Each side of a welding robot's forearm has a belt drive in a shallow recess. We need the lid, and one shape should fit both sides. Datum: the forearm's flat face z 0; x 0 at the wrist axis, x toward the elbow; mm.

- **Face:** a band between 45 and 50 from the line x 0 to 272, sealed with liquid gasket.
- **Threads:** M5 at x −45 and 317 on the middle line, and at x 78 and 194, 45 each side of it. Each is in a round boss, 8.8 across and flush with the face, that stands in from the band.
- **Belt drive:** Ø32 pulleys at x 0 and at x 234 (left) or 148.5 (right), standing up to z 9.5, with the belt between them.

Spatter and dust land on it, and it gets knocked against fixtures, so keep it low and smooth. It comes off for belt service. Two per robot make 2,000 a year.

At 2,000 a year from one tool, die casting pays, and it gives a thin wall that sand can't. The alloy is A380.

The lid is a stadium 372 × 100 mm and only 13 mm high. The wall is 2.5 mm, so the inside stands at z 10.5, 1 mm above the pulleys. It is symmetrical about its middle line and covers either pulley spacing, so left and right are the same part.

A flat rim 3.5 mm thick follows the face's band. From it the sides slope in steeply enough to leave the die without trouble and to shed spatter. The top edge is rounded at 6 mm.

Six 5.5 mm holes lie in the rim. Spot faces of 9.5 mm cut into the slope, so the M5 heads sit flat without widening the forearm. On their own they would leave only 0.9 mm of the 2.5 mm wall at their inner bottom edge, too thin for a lid that gets knocked. So each hole has a 14.5 mm boss round it on the inside, from the rim's underside up to the slope, which keeps 2.5 mm behind the spot face and stays clear of the pulleys. The boss widens slightly toward the slope, so that it leaves the die.

The model, in CadQuery:

```python
"""Forearm cover.

x runs against the brief's: the wrist axis is at x 640 here, and the elbow lies toward x 0. z 0 is the forearm's flat face, as in the brief.
"""

import cadquery as cq


def grid(first, second):
    return [(a, b) for a in first for b in second]


WRIST_X = 640
CLEAR = {3: 3.4, 4: 4.5, 5: 5.5, 6: 6.6, 8: 9, 10: 11, 12: 13, 16: 18}
FOREARM_REAR, FOREARM_R, FOREARM_HALF, FOREARM_WIDTH = 368, 50, 52, 130
SIDE_SCREW_R = 45
SIDE_SCREWS = [(FOREARM_REAR - SIDE_SCREW_R, 0), *grid((446, 562), (-SIDE_SCREW_R, SIDE_SCREW_R)), (WRIST_X + SIDE_SCREW_R, 0)]
SIDE_COVER_WALL, SIDE_COVER_RIM, SIDE_COVER_BOSS = 2.5, 3.5, 14.5


def outline(corners):
    """A sketch through corners (a, b) or (a, b, radius)."""
    points = [c[:2] for c in corners]
    sketch = cq.Sketch().polygon([*points, points[0]])
    for a, b, r in (c for c in corners if len(c) > 2):
        sketch = sketch.reset().vertices(cq.selectors.NearestToPointSelector((a, b, 0))).fillet(r)
    return sketch.reset()


def long_body(corners):
    """A straight body of the given half profile, with a half-round end about each axis."""
    profile = outline(corners)
    rear = cq.Workplane("YZ", origin=(FOREARM_REAR, 0, 0))
    wrist = cq.Workplane("YZ", origin=(WRIST_X, 0, 0))
    return (
        rear.placeSketch(profile)
        .extrude(WRIST_X - FOREARM_REAR)
        .mirror("XZ", union=True)
        .union(rear.placeSketch(profile).revolve(180, (0, 0, 0), (0, 1, 0), combine=False))
        .union(wrist.placeSketch(profile).revolve(180, (0, 0, 0), (0, -1, 0), combine=False))
    )


high, t = FOREARM_WIDTH / 2 - FOREARM_HALF, SIDE_COVER_WALL

# The outside of a side cover, and the room under it.
skin = long_body([(0, 0), (FOREARM_R, 0), (FOREARM_R - 0.15, SIDE_COVER_RIM, 1.5), (42.5, SIDE_COVER_RIM, 1.5), (34, high, 6), (0, high)])
room = long_body([(0, -1), (40, -1), (39.6, 3, 2), (32.8, high - t, 4), (0, high - t)])

# the room leaves a boss round each screw hole, which backs the spot face and widens upward to leave the die
boss = cq.Solid.makeCone(SIDE_COVER_BOSS / 2, SIDE_COVER_BOSS / 2 + 0.3, 10)
bosses = (
    cq.Workplane("XY", origin=(0, 0, -2))
    .pushPoints(SIDE_SCREWS)
    .eachpoint(lambda place: boss.moved(place), useLocalCoordinates=True)
)
room = room.cut(bosses)

# screw seats and screw holes
result = (
    skin.cut(room)
    .copyWorkplane(cq.Workplane("XY", origin=(0, 0, high)))
    .pushPoints(SIDE_SCREWS)
    .cboreHole(CLEAR[5], 9.5, high - SIDE_COVER_RIM)
)
```
